- Keeps a vehicle's starter battery from sliding on its shelf; a clamp above holds it down.
- Datum: the battery's centre, on the shelf's top face.
- Battery: 77 mm in x, 181 mm in y, 5.6 kg, with upright corners of 4 mm radius.
- The steel shelf reaches from -59 to +54 mm in x and from -104 to +99 mm in y. The piece may be joined to it for good.
- Two upright M6 rods screw into the shelf at x = ±44, y = 0, and must pass.
- Load: 165 N sideways in any direction, from knocks of 3 g.
- The battery is lifted out upward for service. Damp, with vibration. 60 a year.

Sliding is all that this piece prevents, so a low frame is enough: a flat ring of 4 mm S235, laser-cut in one pass and welded to the shelf. There is nothing to fold.

The window is 77.6 x 181.6 mm. That leaves 0.3 mm on each side, so the battery drops in by hand and hardly rattles. Its rounded corners clear the window's 1 mm ones.

Outside, the ring measures 105 x 193 mm and stays on the shelf all round. The long sides are 13.7 mm wide because the rods stand there, only 2.5 mm from the battery. An 8 mm wide notch on each side lets an M6 rod through and leaves a 4.5 mm bridge behind it, so the ring remains one piece. The short sides need only 5.7 mm: 165 N over a 181 x 4 mm face, or even the 77 mm one, is below 1 MPa.

The model, in CadQuery:

```python
"""Battery rim."""

import cadquery as cq

BATTERY = (77, 181, 167)
CLAMP_SPAN = 88
CLAMP_T = 4
BATTERY_RIM = (105, 193)
BATTERY_PLAY = 0.6


def make_battery_rim():
    rim = cq.Workplane("XY").rect(*BATTERY_RIM).extrude(CLAMP_T).edges("|Z").fillet(6)
    opening = (
        cq.Workplane("XY")
        .rect(BATTERY[0] + BATTERY_PLAY, BATTERY[1] + BATTERY_PLAY)
        .extrude(CLAMP_T)
        .edges("|Z")
        .fillet(1)
    )
    slot = cq.Workplane("XY").slot2D(CLAMP_SPAN + 8, 8).extrude(CLAMP_T)
    return rim.cut(opening).cut(slot)


result = make_battery_rim()
```
